Design the centre contact of an N socket that plugs, at its rear, onto a surge tube's lead. Zero is the front face of its insulator; forward is positive.

- The mating pin is 1.60 to 1.68 mm across. It comes and goes, and needs a hole at least 5.33 mm deep. The contact's tip must stand between 9.25 and 9.76 mm.
- The outer conductor is 7.0 mm inside, and the air line 50 ohms.
- The insulator's bore is 2.3 mm from 0 to -2.5 mm, then 2.65 mm to -8 mm. The contact must stay in it under push and pull.
- The tube's lead is 1.5 mm across, reaches forward to -6.2 mm and may run slightly off centre. It must not be soldered, and its ceramic seals must not be strained.
- Surges reach 10 kA for some 20 microseconds. 10,000 a year are needed.

Both ends have to spring, so the material is phosphor bronze, turned, drilled, slit and gold plated.

The front is 3.04 mm across, which gives 50 ohms in 7.0 mm, and 9.5 mm long. A 1.5 mm hole and two crossed slits, 7.5 mm deep, make four fingers. The pin spreads each by 0.05 to 0.09 mm. Behind a 0.8 mm land the hole is relieved to 1.7 mm, wider than any pin, so the tips do the gripping and the fingers need no closing-in after slitting.

The 2.37 mm neck is pressed into the insulator. The 3.04 mm shoulder takes the push, and a 2.6 mm barb behind the narrow bore takes the pull.

The tail's four jaws are 2.3 mm outside and bored 1.4 mm. The lead spreads each by 0.05 mm, and the room around them lets them follow its run-out. They end at -7.7 mm, and the lead reaches 1.5 mm into them.

The part in CadQuery (millimetres):

```python
"""Socket contact."""

import cadquery as cq

CONTACT_D = 3.04
SOCKET_DEPTH = 9.1
SOCKET_TIP_AT = SOCKET_DEPTH - 5.0  # the 5.0 may be 4.75 to 5.26
FINE_EDGE = 0.15
JOINT_AT = 30.8
TUBE_L = 9
END_PLAY = 0.1
TUBE_END_AT = JOINT_AT - END_PLAY
TUBE_AT = TUBE_END_AT - TUBE_L
WIRE_D = 1.5
INSULATOR_L = 8
GRIP_L = 2.5
TAIL_D, TAIL_L = 2.37, 7.7  # the neck is about 45 ohm in PTFE, inside 7.0
BARB_D, BARB_L = 2.6, 0.5  # catches behind the insulator's bore
JAW_D, JAW_BORE, JAW_L = 2.3, WIRE_D - 0.1, TAIL_L - GRIP_L  # four spring jaws grip the electrode
FINGER_BORE, FINGER_LAND, FINGER_L, SLIT_W = 1.5, 0.8, 7.5, 0.4
FINGER_RELIEF_D, FINGER_RELIEF_L = 1.7, 5.4
INSULATOR_AT = TUBE_AT - END_PLAY  # the socket insulator's rear face
SOCKET_CONTACT_L = INSULATOR_AT - INSULATOR_L - SOCKET_TIP_AT
BARB = [(JAW_D, -TAIL_L), (JAW_D, -GRIP_L - BARB_L), (BARB_D, -GRIP_L)]


def turned(outline):
    """The solid of revolution of a closed (diameter, z) outline."""
    return (
        cq.Workplane("XZ")
        .polyline([(d / 2, z) for d, z in outline])
        .close()
        .revolve(360, (0, 0), (0, 1))
    )


def slits(z, length):
    slit = cq.Workplane("XY").box(2 * CONTACT_D, SLIT_W, length, centered=(True, True, False))
    cross = slit.union(slit.rotate((0, 0, 0), (0, 0, 1), 90))
    return cross.translate((0, 0, z))


def contact(front):
    """A centre contact, its shoulder at z = 0; the tube's electrode plugs into its slit tail."""
    return (
        turned([(0, -TAIL_L)] + BARB + [(TAIL_D, -GRIP_L), (TAIL_D, 0), (CONTACT_D, 0)] + front + [(0, front[-1][1])])
        .faces("<Z")
        .workplane()
        .cskHole(JAW_BORE, JAW_BORE + 2 * FINE_EDGE, 90, depth=JAW_L)
        .cut(slits(-TAIL_L, JAW_L))
    )


tip = SOCKET_CONTACT_L
# The four fingers grip the pin with their tips; they are relieved instead of being closed in
relief = (
    cq.Workplane("XY", origin=(0, 0, tip - FINGER_RELIEF_L))
    .circle(FINGER_RELIEF_D / 2)
    .extrude(FINGER_RELIEF_L - FINGER_LAND)
)
socket = (
    contact([(CONTACT_D, tip)])
    .faces(">Z")
    .workplane()
    .cskHole(FINGER_BORE, FINGER_BORE + 2 * FINE_EDGE, 90, depth=FINGER_L)
    .cut(relief)
    .cut(slits(tip - FINGER_L, FINGER_L))
)

result = socket
```
